This part ties the tip of an outdoor jib back to its mast, and leads cables to the moving carriage. Lengths are from its root end; "front" is the tray's side.

- Length 3,471 mm between two welded end plates, cut to its outline, with one M12 bolt each on the centreline.
- Pull: 3.1 kN. A tray and chain of about 7 kg hang 100 mm to the front.
- The carriage passes 35 mm below the centreline.
- Cables of 12, 9 and two of 6 mm, in 25 mm grommets: in from below at 208, 253 and 298; out on top at 1,648 and 1,698; out in front at 3,218.
- M4 screws on top: six from 1,873 at 300 pitch, 10 behind centre; two at 2,176 and 2,190, 9 in front.
- M4 switch screws: below at 518 and 558, in front at 3,323 and 3,363.
- 120 a year.

One closed tube can be tie, tray support and cable duct together. I use 40 × 40 × 4 mm square tube in stainless 304, sawn to 3,471 mm and drilled in a jig. Stainless needs no paint inside, where rain and cables go.

The pull is small: at a section with a 25 mm cable hole about 450 mm² remain, so 3,100 / 450 = 7 MPa. Bending under its own weight and the tray matters more, at roughly 20 MPa. The closed section also resists the twist of a tray that hangs to one side, which an angle or channel would do poorly.

The flat faces take tray and switches directly, and the 4 mm wall gives an M4 screw more than five turns of thread. The 32 mm inside passes all four cables. Half the width is 20 mm, so the carriage clears it by 15 mm. A 6 mm hole underneath, near the tip, drains it.

CAD program (FreeCAD, mm):

```python
"""Upper rail. It is built along z from its root end at z = 0, with its top to +y and its front to -x.

The x positions below count along the jib from its slewing axis, which lies 88 mm from the root end toward the tip.
"""

import FreeCAD as App
import Part
from FreeCAD import Vector

X, Y = Vector(1, 0, 0), Vector(0, 1, 0)
THICK = 12
DRAIN_D = 6
RAIL_DRAIN_X = 3345
PORT_D = 25
MAST_W = 60
MAST_X = -130
TIP_X = 3395
TIE_W = 40
TIE_WALL = 4
TIE_CORNER = 6
TIE_Y = -65
TIE_ROOT = MAST_X + MAST_W / 2
TIE_INLETS, TIE_OUTLETS, TIE_SIDE_HOLE = (165, 210, 120), (1560, 1610), 3130  # cable holes
TRAY_FROM = 1730
TRAY_SCREWS = [(TRAY_FROM + 55 + 300 * k, -55) for k in range(6)]
DRAG_Y = -74
DRAG_X = 2095
DRAG_SCREWS = (-7, 7)
INNER_SWITCH_X, OUTER_SWITCH_X, SWITCH_PITCH = 450, 3255, 40  # middles of the carriage's two limit switches, and the pitch of each one's screws


def bore(part, points, way, diameter, depth):
    """Holes into the part, from these points along way."""
    return part.cut([Part.makeCylinder(diameter / 2, depth, Vector(*p), way) for p in points])


def rounded_bar(width, corner, length):
    bar = Part.makeBox(width, width, length, Vector(-width / 2, -width / 2, 0))
    return bar.makeFillet(corner, [e for e in bar.Edges if e.BoundBox.ZLength > length / 2])


def square_tube(width, wall, corner, length):
    return rounded_bar(width, corner, length).cut(rounded_bar(width - 2 * wall, corner - wall, length))


def tray_holes():
    return [*TRAY_SCREWS, *[(DRAG_X + x, DRAG_Y) for x in DRAG_SCREWS]]


start, face = TIE_ROOT + THICK, TIE_W / 2
rail = square_tube(TIE_W, TIE_WALL, TIE_CORNER, TIP_X - THICK - start)
rail = bore(rail, [(0, -face, RAIL_DRAIN_X - start)], Y, DRAIN_D, TIE_WALL)
rail = bore(rail, [(0, -face, x - start) for x in TIE_INLETS], Y, PORT_D, TIE_WALL)
rail = bore(rail, [(0, face, x - start) for x in TIE_OUTLETS], -Y, PORT_D, TIE_WALL)
rail = bore(rail, [(-face, 0, TIE_SIDE_HOLE - start)], X, PORT_D, TIE_WALL)
rail = bore(rail, [(y - TIE_Y, face, x - start) for x, y in tray_holes()], -Y, 4, TIE_WALL)
rail = bore(rail, [(0, -face, INNER_SWITCH_X + side * SWITCH_PITCH / 2 - start) for side in (-1, 1)], Y, 4, TIE_WALL)
rail = bore(rail, [(-face, 0, OUTER_SWITCH_X + side * SWITCH_PITCH / 2 - start) for side in (-1, 1)], X, 4, TIE_WALL)

result = rail
Part.show(result)
```
